- This small piece is the steering pivot of a model-size car's front wheel. Each wheel has one above and one below.
- It turns in a reamed 5 mm hole in an aluminium plate 1.5 mm thick.
- Datum: the end face of the nylon steering knuckle, on the pivot's axis. The plate lies from 0.3 to 1.8 mm beyond it.
- An M3 screw with a 5.7 mm head goes through the piece into the knuckle's threaded insert. It is tightened fully, and the knuckle must still swing freely, by up to 33 degrees from straight.
- Load: about 10 N sideways in a hard bend.
- Dry indoor dust, no regular oiling.
- 80 a year.

The screw has to be tight while the joint stays free, so the bush itself takes the clamping and turns with the knuckle. Its neck is 2.1 mm long: 1.5 of plate and 0.3 of play on each side. A shorter neck than the plate would lock the steering.

The neck is 4.95 mm in the 5 mm hole, and the bore is 3.1 for the M3 screw. That leaves a wall of 0.9 mm, which steel stands under a tight screw. In a hard bend the pressure on the plate is 10 / (4.95 x 1.5) = 1.3 MPa, low enough to run dry. Steel on aluminium also avoids two like metals rubbing.

A flange of 10 x 0.8 mm keeps the pivot from pulling through the plate and spreads the screw's head. The neck's end has a 0.2 mm chamfer to find the hole. Free-cutting bar is turned in one piece, then blackened.

The model, in build123d:

```python
"""Kingpin bush."""

from build123d import *

SHEET = 1.5
KNUCKLE_PLAY = 0.3
BUSH_FLANGE_D, BUSH_FLANGE = 10, 0.8
PIVOT_D, BUSH_PLAY, BUSH_BORE = 5, 0.05, 3.1
ON_FLOOR = (Align.CENTER, Align.CENTER, Align.MIN)
CUT = Mode.SUBTRACT


def rounds(places, d, z, mode=Mode.ADD):
    """Upright cylinders between two heights, for the part being built."""
    with Locations(*[(x, y, min(z)) for x, y in places]):
        return Cylinder(d / 2, abs(z[1] - z[0]), align=ON_FLOOR, mode=mode)


AXIS = [(0, 0)]


def outline(corners, plane=Plane.XY):
    """A sketch through corners (x, y) or (x, y, radius)."""
    if sum(a[0] * b[1] - a[1] * b[0] for a, b in zip(corners, corners[1:] + corners[:1])) < 0:
        corners = corners[::-1]
    with BuildSketch() as sketch:
        Polygon(*[c[:2] for c in corners], align=None)
        for x, y, *radius in corners:
            if radius and radius[0]:
                fillet(sketch.vertices().sort_by_distance((x, y, 0))[0], radius[0])
    return plane * sketch.sketch


def lathe(profile, mode=Mode.ADD):
    """Revolves corners (r, z) about z, for the part being built."""
    return revolve(outline(profile, Plane.XZ), Axis.Z, mode=mode)


BUSH_L = SHEET + 2 * KNUCKLE_PLAY
BUSH_PROFILE = [((PIVOT_D - BUSH_PLAY) / 2 - 0.2, 0), ((PIVOT_D - BUSH_PLAY) / 2, 0.2), ((PIVOT_D - BUSH_PLAY) / 2, BUSH_L), (BUSH_FLANGE_D / 2, BUSH_L), (BUSH_FLANGE_D / 2, BUSH_L + BUSH_FLANGE)]

with BuildPart() as part:
    lathe([(0, 0), *BUSH_PROFILE, (0, BUSH_L + BUSH_FLANGE)])
    rounds(AXIS, BUSH_BORE, (0, BUSH_L + BUSH_FLANGE), CUT)

result = part.part
```
